Design the removable frame round a robot vacuum's suction mouth. The owner takes it off by hand, often, to clean the roller. From the robot's centre on the floor (x across, y rearward, z up):

- Recess: x ±82.3, y -69.9 to -9.7, with a roof at z 12 behind y -20.5, between x ±48. The suction tunnel's walls end at 11.5; the front one stands at y -67.7 to -65.6, the rear one at y -23.4 to -21.3, the driven end's at x 75.5 to 77.5.
- Roller: axis y -44.5, z 19, radius 19.9, bristles 140 long. Its bush holder, x -79.8 to -74.8, has its underside at 13.5 and must be held up.
- Gear pod: radius 10.3 about that axis, from x 77.5 outward.
- Front catches: walls at x ±73, y -69.8, tops at z 22.
- Rear openings: 15.4 wide at x ±62, back to y -5.1, free to z 33. Their rear edges are catches with tops at 16.5; finger pockets lie behind, to y 6. With the tank on, its mop covers them from below: the cloth from y -3, the plate from y 2.
- The battery cover's rear edge, y -70, mustn't slide back 2 mm.
- A rubber lip is glued along the mouth's rear edge.

It scrapes over sills; 300,000 a year.

The latches decide this part. A straight arm from the frame's top to the rear catch would be about 5 long. Bent 0.8 to let go at 1.8 thick, it would strain by 1.5 × 1.8 × 0.8 / 5² = 9%, and break. So each latch is a hairpin that rises to z 32 and comes down again. Its outer leg alone gives 15 mm, and the strain falls below 1%. A tab at the bottom meets the finger in its pocket, once the mop is off: its plate leaves only 5 mm behind the tab, so the owner must draw off the tank with the mop first.

Two hooks at the front have backs sloped at 45° and let go as the rear swings down. Polycarbonate is tough enough for this and for sills, whose edges meet a 1.2 chamfer. Each hook must pass, barb and all, through the slot between its catch and the tunnel's front wall, which is 2.21 wide. With an arm of 1.3 it would be 2.27 thick through its barb, and bind by 0.06. So the arms are 1.1 thick, which makes it 2.07 and leaves 0.14.

The frame is a tray with a 2 mm floor, 5.5 above the ground, and a mouth of 142 × 42. A rib traps the bush holder, and others close the gaps under the tunnel's rear wall, beside the lip, and under its driven end. The front edge stands 0.4 from the battery cover and locks it.

CAD program (build123d, mm):

```python
"""Roller frame."""

from functools import cache
from math import radians, tan
from typing import NamedTuple
from build123d import *

def both(*places):
    """Each place on the left, then each on the right."""
    return [(side * x, *rest) for side in SIDES for x, *rest in places]


class Snap(NamedTuple):
    """A snap arm: the height that it catches at, its sizes, and the slope of the barb's back (at 90 a pull doesn't free it)."""
    catch: float
    width: float
    thick: float
    barb: float
    slope: float

    def back(self, x):
        """The height of the barb's back, x out from the arm."""
        return self.catch + 0.1 + (x - HOOK_PLAY) / tan(radians(self.slope))

    @property
    def crest(self):
        return self.back(self.barb) + 0.2


SIDES = (1, -1)  # left, right
ADD, CUT, KEEP = Mode.ADD, Mode.SUBTRACT, Mode.INTERSECT
DRAFT = 0.6
THIN = 2
HOOK_PLAY = 0.3
ROLLER = (-44.5, 19)
TUNNEL_R, TUNNEL_X, TUNNEL_FOOT = 21, (-80, 75.5), 11.5
DRIVE_X = 77.5
POD_R = 10.3
HOLDER = 11
FRAME_X, FRAME_Y, FRAME_Z, MOUTH_X, MOUTH_Y = 82, (-69.6, -10), 5.5, 71, (-64, -22)
FRAME_HOOKS, FRAME_SNAP = both((73, FRAME_Y[0], -90)), Snap(22, 9, 1.1, 1.1, 45)  # they let go as the rear edge swings down; thicker arms would bind on the tunnel's front wall
CLIPS, CLIP_W, CLIP_T, CLIP_GAP, CLIP_TAB = both((62, FRAME_Y[1])), 14, 1.8, 2.8, 7  # the two latches, squeezed toward the frame
CLIP_CATCH = 16.5
CLIP_TOP = 32
CLIP_BARB = 1.1


def outline(*corners):
    """A polygon; a third number rounds that corner."""
    points = [corner[:2] for corner in corners]
    if sum(a[0] * b[1] - a[1] * b[0] for a, b in zip(points, points[1:] + points[:1])) < 0:
        points.reverse()
    with BuildSketch() as plan:
        Polygon(*points, align=None)
        for x, y, *radius in corners:
            if radius and radius[0]:
                fillet(plan.vertices().sort_by_distance((x, y))[0], radius[0])
    return plan.sketch


def rect(x0, x1, y0, y1, r=0):
    return outline((x0, y0, r), (x1, y0, r), (x1, y1, r), (x0, y1, r))


def handed(plan, side):
    return plan if side > 0 else Sketch([face.mirror(Plane.YZ) for face in plan.faces()])


def paired(plan):
    """A plan on the left and its mirror image on the right."""
    return [handed(plan, side) for side in SIDES]


def spot(x, y, turn=0):
    return Pos(x, y) * Rot(0, 0, turn)


def drawn(plans, z0, z1, draft=DRAFT, on=Plane.XY):
    """Plans extruded from z0, where they have their size, to z1, narrowing by the draft."""
    faces = [face for plan in (plans if isinstance(plans, list) else [plans]) for face in plan.faces()]
    faces = [on.offset(z0).location * (face if face.normal_at().Z * (z1 - z0) > 0 else -face) for face in faces]
    return [extrude(face, abs(z1 - z0), taper=draft, mode=Mode.PRIVATE) for face in faces]


def prism(plans, z0, z1, mode=ADD, draft=DRAFT, on=Plane.XY):
    return add(drawn(plans, z0, z1, draft, on), mode=mode)


def slab(plans, z0, z1, mode=ADD, on=Plane.XY):
    """Plans extruded without draft."""
    return prism(plans, z0, z1, mode, 0, on)


def posts(places, d, z0, z1, mode=ADD, draft=DRAFT, on=Plane.XY):
    """Round posts or holes of diameter d at z0, narrowing toward z1."""
    high, way = abs(z1 - z0), on.z_dir * (1 if z1 > z0 else -1)
    feet = [Plane(on.from_local_coords((x, y, z0)), z_dir=way) for x, y, *_ in places]
    tip = d / 2 - high * tan(radians(draft))
    return add([Solid.make_cone(d / 2, tip, high, foot) if draft else Solid.make_cylinder(d / 2, high, foot) for foot in feet], mode=mode)


def rounds(places, d, z0, z1, mode=ADD, on=Plane.XY):
    return posts(places, d, z0, z1, mode, 0, on)


def holes(places, d, z0, z1, on=Plane.XY):
    return rounds(places, d, z0, z1, CUT, on)


@cache
def snap_hook(snap, z0):
    """A snap arm behind x = 0 with its barb toward +x."""
    tip = snap.crest + 0.2 + 1.35 * (snap.barb + 0.15)
    front, back = ((z - z0) * tan(radians(DRAFT)) for z in (snap.catch, tip))
    side = outline((-snap.thick, z0), (0, z0), (front, snap.back(front)), (snap.barb, snap.crest - 0.2), (snap.barb, snap.crest + 0.2), (-0.15, tip), (back - snap.thick, tip))
    with BuildPart() as hook:
        prism(rect(-snap.thick - 1, snap.barb + 1, -snap.width / 2, snap.width / 2), z0, tip + 1)
        slab(side, -snap.width, snap.width, KEEP, Plane.XZ)
    return hook.part


def hooks(places, snap, z0):
    add([spot(*place) * snap_hook(snap, z0) for place in places])


def frame_plan(inset=0):
    return rect(inset - FRAME_X, FRAME_X - inset, FRAME_Y[0] + inset, FRAME_Y[1] - inset, 4 - inset)


def frame_clip():
    """A latch bent like a hairpin: it rises from the frame's rear wall, and comes down again with a square barb and a tab for the finger."""
    root, gap, back, lean = TUNNEL_FOOT - 0.5, CLIP_GAP, CLIP_GAP + CLIP_T, 0.3
    barb = [(back - 0.15, CLIP_CATCH + 2.8), (back + CLIP_BARB - 0.1, CLIP_CATCH + 0.5), (back + CLIP_BARB - 0.1, CLIP_CATCH + 0.1), (back - 0.1, CLIP_CATCH + 0.1)]
    side = outline((-CLIP_T, root), (lean - CLIP_T, CLIP_TOP, 2.8), (back - lean, CLIP_TOP, 2.8), *barb, (back, FRAME_Z + THIN), (CLIP_TAB, FRAME_Z + THIN, 0.6), (CLIP_TAB, FRAME_Z), (gap, FRAME_Z),
                   (gap - lean, CLIP_TOP - CLIP_T, 1), (lean - 0.05, CLIP_TOP - CLIP_T, 1), (-0.05, root))
    with BuildPart() as clip:
        prism(rect(-CLIP_W / 2, CLIP_W / 2, -5, 10), FRAME_Z, CLIP_TOP + 1)
        slab(side, -CLIP_W, CLIP_W, KEEP, Plane.YZ)
    return clip.part


y, z = ROLLER
floor, top = FRAME_Z + THIN, TUNNEL_FOOT - 0.05
with BuildPart() as frame:
    prism(frame_plan(), top, FRAME_Z)
    chamfer(frame.edges().group_by(Axis.Z)[0], 1.2)
    prism(frame_plan(3), top, floor, CUT)
    slab(rect(-MOUTH_X, MOUTH_X, *MOUTH_Y), FRAME_Z, top, CUT)
    slab(paired(outline((FRAME_X - 4.5, FRAME_Z), (FRAME_X + 0.5, FRAME_Z), (FRAME_X + 0.5, FRAME_Z + 1.6))), -MOUTH_Y[1], -FRAME_Y[0], CUT, Plane.XZ)
    holes(both((FRAME_X - 3.5, FRAME_Y[1] - 3.5), (MOUTH_X + 4.5, MOUTH_Y[1] - 10)), 2.5, FRAME_Z, FRAME_Z + 0.5)
    rounds(both((37, MOUTH_Y[1])), 3.4, FRAME_Z, FRAME_Z + 0.9)  # back the lip
    # Ribs that close the tunnel under its rear wall, beside the lip, and under its driven end
    wall = y + TUNNEL_R + 2.2
    prism(paired(rect(MOUTH_X + 0.05, FRAME_X - 2, y + TUNNEL_R, wall)) + [rect(TUNNEL_X[1], DRIVE_X - 0.55, FRAME_Y[0] + 2, wall - 1)], floor - 0.5, top)
    prism([rect(x - 0.7, x + 0.7, MOUTH_Y[1] + 6.5, FRAME_Y[1] - 2) for x in (-38, 0, 38)], floor - 0.5, top - 0.5)
    prism(rect(TUNNEL_X[0] + 0.5, TUNNEL_X[0] + 4.5, y - 1.2, y + 1.2), floor - 0.5, z - HOLDER / 2 - 0.05)  # traps the bush holder
    rounds([ROLLER], 2 * POD_R + 1.4, DRIVE_X - 0.5, FRAME_X + 1, CUT, Plane.YZ)
    hooks(FRAME_HOOKS, FRAME_SNAP, top - 0.5)
    add([spot(*at) * frame_clip() for at in CLIPS])

result = frame.part
```
